A plate with a straight slot drives the heel of a small jaw. Something must roll between the two, so that friction does not eat the grip.

- It turns on a hardened 2 mm m6 pin held at both ends in the heel.
- Room along the pin: 2.4 mm between the heel's fork cheeks.
- The slot is 3.06 mm wide in a plate 2 mm thick, hardened and ground.
- Load: 34 N in work at 8 bar, up to four cycles a second; 170 N at rest when the jaw is forced past parallel, and 325 N or more when it is forced past open.
- Greased at assembly, 5 to 60 °C.
- 10,000 a year.

The slot settles the outside: 3 mm, ground to h6, leaves 0.06 mm, so the roller touches one flank at a time and can roll. The pin settles the inside at 2.03 mm. The wall between is just under 0.5 mm, so I choose bearing steel, hardened through.

At 2.1 mm long it keeps 0.3 mm in the fork. Centred, it covers the full 2 mm of the plate; against a cheek it still covers 1.9 mm. Friction now acts at the pin's 1 mm radius while the tread turns at 1.5 mm, which cuts the drag to two thirds of that of a sliding pin.

It is drilled, reamed and parted from bar. The bore is reamed before hardening, because our shop grinds none this small; only the tread is ground. Both mouths have a 0.1 mm lead-in, so either end can go first onto the pin.

The model, in build123d:

```python
"""Roller."""

from build123d import *

DRIVE_PIN_D = 2
ROLLER_D, ROLLER_L, ROLLER_EDGE = 3, 2.1, 0.1
DRIVE_PIN_PLAY = 0.03  # in the roller; roller and heel are reamed before hardening, since no bore under 3 can be ground


def half_section(points):
    """Half the section of a round piece, as (radius, z)."""
    with BuildSketch(Plane.XZ) as section:
        with BuildLine():
            Polyline(*points, close=True)
        make_face()
    return section.sketch


def round_tool(points):
    """The room of a round hole along z, from its outline as (radius, z), lowest point first."""
    with BuildPart() as tool:
        revolve(half_section([(0, points[0][1]), *points]), Axis.Z)
    return tool.part


def pin_hole(d, length, edge, stock=0):
    """The room of a hole along z, about its middle, with a lead-in at both mouths. stock is left in it and on both faces."""
    r, end = d / 2 - stock, length / 2 + stock
    lead = edge + 2 * stock
    return round_tool([(r + lead, -end - 1), (r + lead, -end), (r, lead - end), (r, end - lead), (r + lead, end), (r + lead, end + 1), (0, end + 1)])


bore = pin_hole(DRIVE_PIN_D + DRIVE_PIN_PLAY, ROLLER_L, ROLLER_EDGE)
with BuildPart() as roller:
    Cylinder(ROLLER_D / 2, ROLLER_L)
    add(bore, mode=Mode.SUBTRACT)

result = roller.part
```
